The wash head of a crawler hangs on two hinges and tilts about ten degrees either way. Design the hinge pin. It goes in from outside and must come out with simple hand tools when a head is swapped at the depot.

From the outside inward, it passes through a fixed aluminium arm 12 mm thick with a 10 mm hole; a gap of 0.3 mm; a polymer bush with a 10 mm bore, whose 1 mm flange stands on the lug; the lug itself, 10 mm thick; and a washer 2 mm thick. There is free room beyond on both sides.

Crews lift the robot by this head. With a jolt, that puts up to 600 N across each pin. It stays wet for days. Build rate: 400 pins a year.

Only one arm holds the pin, so it bends as well as shears. From the middle of the lug to the arm's face is 6.3 mm: 600 × 6.3 = 3,800 N mm, and on a 9.95 mm shank that is 39 MPa. Stainless 304 carries it easily and doesn't rust. But the aluminium arm corrodes against it in the wet, and the crust can jam the pin in its hole. So the shank must be coated with waterproof grease when it is fitted, and again at each head swap.

The shank is 0.05 mm under the 10 mm bores, so while greased it turns freely and pulls out by hand. A head 16 mm across and 3 mm thick stops it against the arm.

At the inner end an E-clip holds it, which a screwdriver removes. The stack is 12 + 0.3 + 1 + 10 + 2 = 25.3 mm, and the groove starts at 25.5, which leaves 0.2 mm of play. The groove is 8 mm across and lies outside the loaded length. Nearly 3 mm of shank follows it, so its edge won't break out. The pin is turned and grooved from bar, parted off, tumbled and passivated.

CAD program (build123d, mm):

```python
"""Head pin."""

from build123d import *

LEAD = 0.5  # lead-in chamfers
ECLIPS = {8: (16, 1), 12: (23, 1.3)}  # DIN 6799: groove, then outside and thickness
ROD_D = 10
BUSH_FLANGE = (18, 1)
PIN_D = 9.95
PIN_HEAD = (16, 3)
ARM_X = 86
ARM_T = 12
EAR_T = 10
EAR_X = ARM_X - 0.3 - BUSH_FLANGE[1] - EAR_T / 2
PIN_GRIP = ARM_X + ARM_T - (EAR_X - EAR_T / 2) + 2.2


def rounded(corners):
    """A face through corners (x, y) or (x, y, radius)."""
    with BuildSketch(mode=Mode.PRIVATE) as face:
        area = sum(a[0] * b[1] - a[1] * b[0] for a, b in zip(corners, corners[1:] + corners[:1]))
        Polygon(*[c[:2] for c in (corners if area > 0 else corners[::-1])], align=None)
        for x, y, r in (c for c in corners if len(c) == 3 and c[2]):
            fillet(face.vertices().sort_by_distance((x, y, 0))[0], r)
    return face.sketch


def spun(profile):
    """The half section (radius, z) of a turned piece, ready to revolve about z."""
    return Plane.XZ * rounded(profile)


def stepped(diameters, stations):
    """The half section of a shaft with a chamfer at each end and on each shoulder."""
    line = [(0, stations[0])]
    for d, before, after, z0, z1 in zip(diameters, [0, *diameters], [*diameters[1:], 0], stations, stations[1:]):
        line += [(d / 2 - LEAD, z0), (d / 2, z0 + LEAD)] if d > before + 2 * LEAD else [(d / 2, z0)]
        line += [(d / 2, z1 - LEAD), (d / 2 - LEAD, z1)] if d > after + 2 * LEAD else [(d / 2, z1)]
    return line + [(0, stations[-1])]


def clip_span(z, size, way):
    return z, z + way * (ECLIPS[size][1] + 0.05)


def clip_groove(z, size, d, way=1):
    """The groove of an E-clip that starts at z."""
    a, b = clip_span(z, size, way)
    revolve(spun([(size / 2, a), (d, a), (d, b), (size / 2, b)]), mode=Mode.SUBTRACT)


HEAD_PIN = ((PIN_D, PIN_HEAD[0]), (-PIN_GRIP - 4, 0, PIN_HEAD[1]))

with BuildPart() as pin:
    revolve(spun(stepped(*HEAD_PIN)))
    clip_groove(-PIN_GRIP, 8, ROD_D, -1)

result = pin.part
```
